The engine hood of a robot is open at its front, where it meets a lower deck cover. Your piece stiffens that edge and presses the seal between the two. Datum: floor under the middle axle, x toward the tail.

- Hood: inside half width 495, inside roof height 1,123, inside shoulder radius 48, front edge at x = 510. Its inward feet lie at 620 to 622.
- Deck: rear face at x = 506. It carries a foam strip 15 wide and 6 thick along its outline, which is 497 in half width and 1,053 high. The strip should be pressed to 4.
- Hoses pass through the opening up to 950 high and 350 to each side. The hood is lifted off straight upward.

Engine heat inside, water outside. 20 a year.

The piece is a flat arch, laser cut from the same 1.9 mm DC01 as the hood and welded in flush with its front edge at x = 510. That leaves 4 mm to the deck, which is what the foam wants.

Above, the hood stands 72 mm higher than the deck, and that step has to be closed. The crown is therefore 140 mm deep. It reaches down to 983, which is 54 below the lower edge of the foam and still 33 above the hoses.

The legs are 25 mm wide. They cover 13 of the foam's 15 mm; the hood's own skin lies over the rest. The opening between them stays 940 mm wide, so the hood comes off upward without touching a hose. The foam does stand in the way: loose, it reaches 2 mm past the hood's front edge, and on a straight way up or down the arch and the hood's feet would catch it and could peel it off. No shape of the arch cures that: whatever presses the foam to 4 mm stands 2 mm in its way. So the hood, once unscrewed, must be slid 5 mm toward the tail before it is lifted, which leaves 3 mm between it and the loose foam, and set down that far back before it is pushed against the foam. The brief has the hood lifted straight upward, so the lead engineer has to choose: this slide, written into the service instructions, or another seal, which bears being wiped. The slide changes no part.

The feet of the arch stop at 624, above the bend of the hood's feet. The inner corners have a radius of 25, so that the change from crown to leg isn't a notch.

The part in build123d (millimetres):

```python
"""Hood front, drawn flat: x runs across the robot, y up from the floor, and z toward the tail from the hood's front edge."""

import math
from build123d import *

SKIN = 1.9
SILL_Z = 620
HALF = 497
EDGE_R = 50
ROOF_Z = 1125
FOOT_R = 2
HOOP_W = 25
HOOD_FRONT_H = 140


def sin(degrees):
    return math.sin(math.radians(degrees))


def tan(degrees):
    return math.tan(math.radians(degrees))


def trace(corners, closed):
    """Edges through corners (x, y). A third number rounds that corner, or chamfers it if it is negative."""
    points = [Vector(c[0], c[1]) for c in corners]
    stops, edges = [], []
    for k, (corner, p) in enumerate(zip(corners, points)):
        if len(corner) == 2:
            stops.append((p, p, None))
            continue
        a, b, r = (points[k - 1] - p).normalized(), (points[(k + 1) % len(points)] - p).normalized(), corner[2]
        half = a.get_angle(b) / 2
        back = r / tan(half) if r > 0 else -r
        stops.append((p + a * back, p + b * back, p + (a + b).normalized() * (r / sin(half) - r) if r > 0 else None))
    for k, (start, end, middle) in enumerate(stops):
        if (end - start).length > 1e-6:
            edges.append(Edge.make_line(start, end) if middle is None else Edge.make_three_point_arc(start, middle, end))
        if (closed or k + 1 < len(stops)) and (stops[(k + 1) % len(stops)][0] - end).length > 1e-6:
            edges.append(Edge.make_line(end, stops[(k + 1) % len(stops)][0]))
    return Wire(edges)


def outline(*corners):
    face = Face(trace(corners, True))
    return face if face.normal_at().Z > 0 else -face


HOOP_FOOT = SILL_Z + SKIN + FOOT_R


def hoop(half, top, r, leg, crown, inner_r):
    """An arch across the body, drawn in (y, z), that stands over the covers' feet."""
    return outline((-half, HOOP_FOOT), (leg - half, HOOP_FOOT), (leg - half, top - crown, inner_r), (half - leg, top - crown, inner_r),
                   (half - leg, HOOP_FOOT), (half, HOOP_FOOT), (half, top, r), (-half, top, r))


with BuildPart() as front:
    extrude(hoop(HALF - SKIN, ROOF_Z - SKIN, EDGE_R - SKIN, HOOP_W, HOOD_FRONT_H, HOOP_W), SKIN)

result = front.part
```
